This piece joins a wheel drive to the foot of a vehicle's leg, a stainless rectangular tube whose 100 mm wide face it joins permanently. Datum: the wheel axis on the plate's outer face, with x up the leg, which rises at 35° from level. The tube's foot is cut at 12°, from 36 mm below the axis at the leg's upper edge to 58 mm at its lower edge, and closed by a 3 mm cap.

The drive has a 90 mm spigot, 4 mm high, and four M8 screws on a 124 mm circle at 45° to x. They come from outside, and there is no room for nuts. An 87 mm brake on the drive's back must pass into the leg. The motor leads leave at a radius of 48.5 mm, within 18° of x, and turn up the leg.

The peak torque is 240 N m. A bump puts 2.7 kN on the wheel, 110 mm outside the plate. Wet grass and mud; 200 a year.

With no room for nuts, the plate itself must hold the threads. A bump gives 2,700 × 0.11 = 300 N m. With the leg at 35°, two screws stand almost one above the other and two almost level with the axis, so the lowest takes about 300 / 0.124 = 2.4 kN. A 10 mm plate gives M8 eight turns, which is ample. I choose 304 to match the leg's weld and to stay bare in the mud.

The outline is 130 × 108 mm. It stands 4 mm past the tube on both sides, which leaves a ledge for the weld. Of the two holes at the foot, the one at the leg's upper edge opens outside the tube: its centre lies 3 mm past the cap, where the weld would run into the thread. So I stop the weld 10 mm from that centre and fill the gap with sealant. All four threads are cleared after welding, with a bottoming tap, since the tube's wall closes three of the holes behind and the cap's edge laps 1 mm over the fourth.

The opening is a keyhole: 89 mm round for the brake, with a 38 mm wide notch reaching 66 mm up the leg for the leads. A round hole alone would end at 44.5 mm and trap them.

The outline is laser cut. The 90 mm seat, 6 mm deep for the 4 mm spigot, is bored only after welding, so that it stays round and square to the leg.

The part in build123d (millimetres):

```python
"""Drive plate."""

import math
from build123d import *

BRAKE_WAY = 89
NOTCH_L, NOTCH_W, NOTCH_R = 66, 38, 7  # the way for the drive's leads
PLATE_T, PLATE_W, PLATE_BACK, PLATE_ON, PLATE_R = 10, 108, 54, 76, 10
SPIGOT_D = 90
SPIGOT_H = 4
TIE_R = 62
TIE_ANGLES = (45, 135, 225, 315)
DOWN = (Align.CENTER, Align.CENTER, Align.MAX)


def polar(radius, angles):
    return [(radius * math.cos(math.radians(a)), radius * math.sin(math.radians(a))) for a in angles]


def drill(d, depth):
    Cylinder(d / 2, depth, align=DOWN, mode=Mode.SUBTRACT)


TIE_HOLES = polar(TIE_R, TIE_ANGLES)


def keyhole(d, z):
    """The opening for the brake, with a notch for the leads."""
    with BuildSketch(Plane.XY.offset(z)) as opening:
        Circle(d / 2)
        with Locations((NOTCH_L / 2, 0)):
            RectangleRounded(NOTCH_L, NOTCH_W, NOTCH_R)
    return opening.sketch


with BuildPart() as plate:
    with BuildSketch():
        with Locations(((PLATE_ON - PLATE_BACK) / 2, 0)):
            RectangleRounded(PLATE_ON + PLATE_BACK, PLATE_W, PLATE_R)
    extrude(amount=-PLATE_T)
    extrude(keyhole(BRAKE_WAY, 0), amount=-PLATE_T, mode=Mode.SUBTRACT)
    drill(SPIGOT_D, SPIGOT_H + 2)
    with Locations(TIE_HOLES):
        drill(8, PLATE_T)  # M8; the weld stops 10 mm from the centre of the one outside the foot's cap

result = plate.part
```
